Needed: the left forearm of a desktop robot, 200 a year. Two such arms pick up a 20 g object between them, so with the elbow bent square the tip must reach the robot's middle, 47.8 mm inboard.

Datum: the elbow axis, running fore and aft; x outboard, y back, z up, arm hanging. The forearm hangs from a fork whose oval cheeks and bridge are 15 mm wide and end in a half round at z −17. The bridge has two 2.3 mm holes on x 0, at y −6 and 8, with 2 mm of floor under the screw heads. Between the cheeks, the upper arm's end sweeps a radius of 10.65 mm, and its sides are at x ±7.75. The elbow bends 90° in and 20° out.

The hanging arm swings past the thigh, whose face is at x −7.8 and whose screw head stands out to x −6.2 near z −29. A pupil may pull the forearm with 20 N.

Reach sets the length: 53 mm from elbow to tip passes the middle by 5 mm. The forearm is a paddle 30 mm deep, which gives a broad face to hold things with, and its tip curves inward.

Weight at the hand loads the shoulder, so the paddle is hollow with walls of about 1.5 mm; only the last 6.5 mm of the tip is solid. Sintered PA12 makes that in one piece. It is built tip down, and the powder runs out at the open elbow end.

The inner face is drawn in from x −10.4 at the top to −4.9 at z −31, so the swinging arm passes the thigh's screw by a little under 1 mm. The top is cut away round the elbow to a radius of 10.9 mm, and on the inner side for the upper arm when the elbow is square.

A 4.8 mm wide rib under the fork takes the two screws in 1.6 mm pilot holes. A 20 N pull along the arm puts 10 N on each.

The part in CadQuery (millimetres):

```python
"""Left forearm."""

import math
import cadquery as cq

PILOT_D = 1.6
BOSS_D = 4.8
PILOT_DEEP = 6.8
EAR_SWEEP = 10.9
CAGE_HALF = 7.75
CAP_R, CAP_L, CAP_GAP = 7.5, 17, 0.4
FORK_SCREWS = (-6, 8)
FORE_FRONT, FORE_REAR, FORE_WALL, FORE_CREASE = -14, 16, 1.5, 0.8
FORE_ROWS = ((-5, -10.4, 10, 1), (-14, -9.3, 9.8, 1.3), (-23, -6.1, 8.8, 1.7), (-31, -4.9, 7.3, 2.1), (-39, -5.3, 4.9, 2.5),
             (-46.5, -6.2, 1.2, 2.8), (-53.5, -6.5, -3.2, 2.6))  # the hollow of the inner face passes the thigh and its screw
FORE_TAPER, FORE_TIP_IN, DIMPLE = -39, 7.5, (-3.6, 2.4, 0.3)


def brick(x0, x1, y0, y1, z0, z1):
    center = ((x0 + x1) / 2, (y0 + y1) / 2, (z0 + z1) / 2)
    return cq.Workplane("XY", origin=center).box(abs(x1 - x0), abs(y1 - y0), abs(z1 - z0))


def post(d, z0, z1, x=0, y=0):
    return cq.Workplane("XY", origin=(x, y, z0)).circle(d / 2).extrude(z1 - z0)


def cap(y, length, more=0):
    """The upper arm's round cap, from y towards the front."""
    return (
        cq.Workplane("XZ", origin=(0, y, 0))
        .center(0, (CAP_R - CAP_L) / 2)
        .slot2D(CAP_L + CAP_R + 2 * more, 2 * (CAP_R + more), 90)
        .extrude(length)
    )


def paddle(wall):
    """The forearm's outer body, or with a wall the room in it."""
    front, rear, tip = FORE_FRONT + wall, FORE_REAR - wall, FORE_ROWS[-1][0]
    rows = FORE_ROWS[:-1] if wall else FORE_ROWS
    sections = []
    for z, inner, outer, crown in rows:
        x_in, x_out = inner + wall, outer - 1.1 * wall
        sections.append(
            cq.Workplane("XY", origin=(0, 0, z))
            .moveTo(x_in, FORE_FRONT - 0.5)
            .lineTo(x_out, FORE_FRONT - 0.5)
            .threePointArc((x_out + crown, (front + rear) / 2), (x_out, FORE_REAR + 0.5))
            .lineTo(x_in, FORE_REAR + 0.5)
            .close()
            .val()
        )
    # makeLoft spaces the sections by chord length, so the uneven rows stay fair
    body = cq.Workplane(obj=cq.Solid.makeLoft(sections))

    # the tip's arcs leave the straight front and rear tangentially
    drop = FORE_TAPER - (tip + 0.5)
    radius = (FORE_TIP_IN**2 + drop**2) / (2 * FORE_TIP_IN)
    half = math.atan2(FORE_TIP_IN, drop)
    mid_in, mid_z = radius * (1 - math.cos(half)), FORE_TAPER - radius * math.sin(half)
    side = (
        cq.Workplane("YZ")
        .moveTo(front, 0)
        .lineTo(front, FORE_TAPER)
        .threePointArc((front + mid_in, mid_z), (front + FORE_TIP_IN, tip + 0.5))
        .lineTo(rear - FORE_TIP_IN, tip + 0.5)
        .threePointArc((rear - mid_in, mid_z), (rear, FORE_TAPER))
        .lineTo(rear, 0)
        .close()
        .extrude(20, both=True)
    )
    return body.intersect(side)


def is_crease(edge):
    z = edge.positionAt(0.5).z
    return (z < FORE_ROWS[0][0] - 1 and (edge.Length() > 12 or z < FORE_ROWS[-2][0])
            and abs(z - FORE_TAPER) > 0.01)


def make_left_forearm():
    """A hollow paddle that curves inward at its tip."""
    depth = FORE_REAR - FORE_FRONT
    part = paddle(0).edges().filter(is_crease).fillet(FORE_CREASE)
    part = part.cut(paddle(FORE_WALL))
    part = part.cut(post(DIMPLE[1], FORE_ROWS[-1][0], FORE_ROWS[-1][0] + 0.5 + DIMPLE[2], DIMPLE[0], (FORE_FRONT + FORE_REAR) / 2))
    part = part.cut(cq.Workplane("XZ", origin=(0, FORE_REAR, 0)).circle(EAR_SWEEP).extrude(depth))
    part = part.cut(brick(-2 * CAP_R, 0, FORE_FRONT, FORE_REAR, -CAGE_HALF - CAP_GAP, 0))  # clears the upper arm when the elbow is square
    part = part.cut(cap(FORE_REAR + 1, depth + 2, CAP_GAP))
    part = part.union(brick(-BOSS_D / 2, BOSS_D / 2, FORE_FRONT + 1, FORE_REAR - 1, -CAP_L - PILOT_DEEP - 1, 0.5 - CAP_L))
    part = part.cut(cap(FORE_REAR, depth))
    for y in FORK_SCREWS:
        part = part.cut(post(PILOT_D, -CAP_L - PILOT_DEEP, 1 - CAP_L, 0, y))
    return part


result = make_left_forearm()
```
